- Lower half of a robot's upper arm; it holds the elbow drive. Datum: the elbow axis and the arm's middle plane.
- At the top, a tube's end face lies 173 mm above the axis. It has a fore-and-aft groove, 24.1 mm wide and 3 mm deep, with M5 clearance holes 13 and 24 mm each way from the middle.
- Elbow drive: output face 36 mm to the robot's right of the middle plane, on both arms; pilot 44 mm, six M3 on a 54 mm circle, seat 7 mm from the output face; body 62 mm across, reaching 65 mm from the output face with its plugs.
- The forearm turns against the output face, 1 mm clear, with a groove at 27 mm radius for a 6 × 10 mm stop pin. The pin stands behind the axis, 60° from straight up.
- A cover on each flat side: M3 screws 151 mm up at ±25 mm, and 74 mm up at ±14 mm.
- A 4 mm cable comes down from the tube.
- Bending: up to 50 N m, either way.
- 20 a year, indoors.

A bowl for the drive and a flat beam up to the tube are milled as one piece in 6061-T6, so no joint sits beside the elbow.

The bowl has a 38 mm radius and 3 mm walls, which leaves 4 mm round the drive, but only 0.6 mm at the two lower bosses for the lid's screws. Its 6 mm floor carries the drive and the pressed-in stop pin. The far side is open, with four threads for a lid.

The beam is 24 mm thick and narrows from 66 to 54 mm. Its top end sits 3 mm deep in the tube's groove, which keeps it from turning, and takes four M5 screws endwise. A window through the middle saves weight and leaves two flanges, 3.8 mm wide at the narrowest. Sideways bending is the worse case: 50,000 / (2 × 3.8 × 24² / 6) = 69 N/mm², a quarter of the metal's yield.

An 11 mm hole down the middle brings the cable into the bowl.

The part in CadQuery (millimetres):

```python
"""Arm beam. x runs down the arm from the elbow axis, y backward, z from the drive's output face into the motor; the arm's middle plane is z = 36."""

import math
import cadquery as cq

UPPER_ARM = 365
METRIC = {
    3: {"pitch": 0.5, "core": 2.5, "clear": 3.4, "counterbore": 6.5},
    5: {"pitch": 0.8, "core": 4.2, "clear": 5.5, "counterbore": 9.5},
}
LEAD = 0.5                    # lead-in chamfer
ARM_PIN_D = 6
WALL, PILOT, CASE_PCD, CASE_M = 6, 44, 54, 3
LINK_GAP = 1                  # between a link on the output face and the wall that carries the drive
CAP = 2
SLEEVE_END = 192
BEAM_END = 300
BEAM_W, BEAM_TOP, BEAM_WAIST, BEAM_SLOT, BEAM_SCREWS = 24, 33, 27, 3, (-24, -13, 13, 24)
ARM_COVER_SCREWS = [(214, -25), (291, -14), (214, 25), (291, 14)]
ELBOW_R, ELBOW_HALF, ELBOW_WALL = 38, 35, 3
ELBOW_LID_SCREWS = [(24.5, -24.5), (24.5, 24.5), (-36, -29), (-36, 29)]


def tapped(part, points, m, face, inward, on="XY", bite=None):
    """Blind threads for screws that enter by bite, two diameters if not given."""
    pitch, core = METRIC[m]["pitch"], METRIC[m]["core"]
    depth = math.ceil(2 * ((bite or 2 * m) + 1.5 * pitch)) / 2
    for d, deep in ((m, depth), (core, depth + 2 * pitch)):
        part = part.cut(cq.Workplane(on).workplane(offset=face).pushPoints(points).circle(d / 2).extrude(inward * deep))
    return part


ELBOW_STOP = 120
ELBOW_MID = LINK_GAP + ELBOW_HALF
ELBOW_LID_Z = ELBOW_MID + ELBOW_HALF - CAP
ARM_COVER_HOLES = [(x - UPPER_ARM, y) for x, y in ARM_COVER_SCREWS]


def elbow_outline(z, inset=0):
    """A round head about the elbow axis, with tangent sides down to the beam's waist."""
    end, half, r = BEAM_END - UPPER_ARM + inset, BEAM_WAIST - inset, ELBOW_R - inset
    turn = math.acos(-r / math.hypot(end, half)) - math.atan2(half, -end)
    x, y = r * math.cos(turn), r * math.sin(turn)
    return (
        cq.Workplane("XY", origin=(0, 0, z))
        .moveTo(end, half)
        .lineTo(end, -half)
        .lineTo(x, -y)
        .threePointArc((r, 0), (x, y))
        .close()
    )


top, waist = SLEEVE_END - UPPER_ARM, BEAM_END - UPPER_ARM
back = LINK_GAP + WALL

beam = (
    cq.Workplane("XY", origin=(0, 0, ELBOW_MID - BEAM_W / 2))
    .polyline([(top - BEAM_SLOT, BEAM_TOP), (top - BEAM_SLOT, -BEAM_TOP), (waist, -BEAM_WAIST), (waist, BEAM_WAIST)])
    .close()
    .extrude(BEAM_W)
    .union(elbow_outline(LINK_GAP).extrude(ELBOW_LID_Z - LINK_GAP))
)

# window in the beam
beam = beam.cut(
    cq.Workplane("XY")
    .polyline([(top + 38, 18), (top + 22, 8), (top + 22, -8), (top + 38, -18), (waist - 23, -15), (waist - 23, 15)])
    .close()
    .offset2D(9)
    .extrude(ELBOW_LID_Z)
)

# elbow room round the lid's screw bosses, its corners rounded as a cutter leaves them
room = elbow_outline(back, ELBOW_WALL).extrude(ELBOW_LID_Z - back)
for x, y in ELBOW_LID_SCREWS:
    boss = (
        cq.Workplane("XY", origin=(x, 1.15 * y, back))
        .slot2D(0.3 * abs(y) + 6, 6, 90)
        .extrude(ELBOW_LID_Z - back)
    )
    room = room.cut(boss)
room = (
    room.faces(">Z").wires().toPending()
    .offset2D(-8.5)
    .offset2D(8.5)
    .extrude(back - ELBOW_LID_Z, combine=False)
)
beam = beam.cut(room)

# pilot bore with a lead-in
beam = beam.cut(
    cq.Workplane("XZ")
    .polyline([
        (0, LINK_GAP), (PILOT / 2, LINK_GAP), (PILOT / 2, back - LEAD),
        (PILOT / 2 + LEAD, back), (0, back),
    ])
    .close()
    .revolve(360, (0, 0), (0, 1))
)

# case screws, their heads sunk in the wall
wall = cq.Workplane("XY", origin=(0, 0, LINK_GAP))
screw = METRIC[CASE_M]
beam = beam.cut(wall.polarArray(CASE_PCD / 2, 30, 360, 6).circle(screw["clear"] / 2).extrude(WALL))
beam = beam.cut(wall.polarArray(CASE_PCD / 2, 30, 360, 6).circle(screw["counterbore"] / 2).extrude(CASE_M + 0.2))

# reamed hole for the stop pin, between the case screws
stop = math.radians(ELBOW_STOP)
beam = beam.cut(
    wall.pushPoints([(CASE_PCD / 2 * math.cos(stop), CASE_PCD / 2 * math.sin(stop))])
    .circle(ARM_PIN_D / 2)
    .extrude(WALL)
)

beam = tapped(beam, ELBOW_LID_SCREWS, 3, ELBOW_LID_Z, -1)
for side in (1, -1):
    beam = tapped(beam, ARM_COVER_HOLES, 3, ELBOW_MID + side * BEAM_W / 2, -side, bite=5)
beam = tapped(beam, [(y, ELBOW_MID) for y in BEAM_SCREWS], 5, top - BEAM_SLOT, 1, "YZ")

# cable way
beam = beam.cut(
    cq.Workplane("YZ", origin=(top - BEAM_SLOT, 0, ELBOW_MID))
    .circle(11 / 2)
    .extrude(waist + 10 - (top - BEAM_SLOT))
)

result = beam
```
